Design the finger-turned stop that sets a lathe tool's height. It runs on an upright stud on the tool holder, and its underside rests on the tool post's flat top. Every position is taken from the stud's axis.

- Stud: M12 x 1.25, standing 45.5 mm above the holder.
- Post's top: starts 10 mm away, on one side only. Contact should reach at least 4 mm onto it.
- Clamp screws: two M10, upright, axes 25.1 mm away to left and right. The part must turn clear of them.
- Above it: a wave washer, 18 mm across and 0.15 thick when flat, then a lock nut 10 mm thick and 21.9 across corners, tightened to 10 N m.
- Travel: 25 mm or more, set to 0.05 mm with oily fingers.
- Load: 100 N upward, 12 mm off the axis.
- Quantity: 4,000 a year.

Reach onto the post fixes the diameter. At 30 mm, with a 0.7 mm chamfer, the flat underside extends 14.3 mm from the axis and so 4.3 mm over the post. The rim clears the clamp screws by only 5.1 mm, so fingers turn it from front and back.

After travel, washer and lock nut, the stud has 10.3 mm left for this part. I use 6.5, which keeps 5.5 mm of full thread between the countersinks. The lock nut presses with about 10 / (0.2 × 0.012) = 4.2 kN, or some 30 MPa of shear in that thread, so C45 needs no hardening.

It is turned from bar. Seat and thread are cut in one chucking, because a tilted seat would change the height as the nut turns. The rim has a diamond knurl of 1 mm pitch, 0.3 deep, for oily fingers, and the chamfers let it run out. Blackening finishes it.

The model, in FreeCAD:

```python
"""Height nut. The underside rests on the tool post."""

from math import cos, pi, radians, sqrt
import FreeCAD as App
import Part
from FreeCAD import Vector

STUD_D = 12
STUD_CSK = 13  # mouth of the countersinks at both ends of the thread
NUT_D, NUT_THICK, NUT_CHAMFER = 30, 6.5, 0.7
KNURL_PITCH, KNURL_DEPTH, KNURL_ANGLE = 1, 0.3, 30  # diamond knurl, DIN 82 RGE
KNURL_TEETH = round(pi * NUT_D * cos(radians(KNURL_ANGLE)) / KNURL_PITCH)
X, Z = Vector(1, 0, 0), Vector(0, 0, 1)

nut = Part.makeCylinder(NUT_D / 2, NUT_THICK)
nut.rotate(Vector(), Z, 1)  # the cylinder's seam lies in the grooves and splits no diamond
nut = nut.makeChamfer(NUT_CHAMFER, [e for e in nut.Edges if isinstance(e.Curve, Part.Circle)])

csk = (STUD_CSK - STUD_D) / 2  # depth of the 90 degree countersinks
nut = nut.cut([
    Part.makeCylinder(STUD_D / 2, NUT_THICK),
    Part.makeCone(STUD_CSK / 2, STUD_D / 2, csk),
    Part.makeCone(STUD_D / 2, STUD_CSK / 2, csk, Vector(0, 0, NUT_THICK - csk)),
])

# Diamond knurl: 90 degree grooves of both hands
reach = 1.5 * KNURL_DEPTH
side, length = sqrt(2) * reach, 1.5 * NUT_THICK
for hand in (1, -1):
    groove = Part.makeBox(side, side, length, Vector(-side / 2, -side / 2, -length / 2))
    groove.Placement = App.Placement(
        Vector(NUT_D / 2 - KNURL_DEPTH + reach, 0, NUT_THICK / 2),
        App.Rotation(X, hand * KNURL_ANGLE) * App.Rotation(Z, 45),
    )
    nut = nut.cut([groove.rotated(Vector(), Z, i * 360 / KNURL_TEETH) for i in range(KNURL_TEETH)])

result = nut
Part.show(result)
```
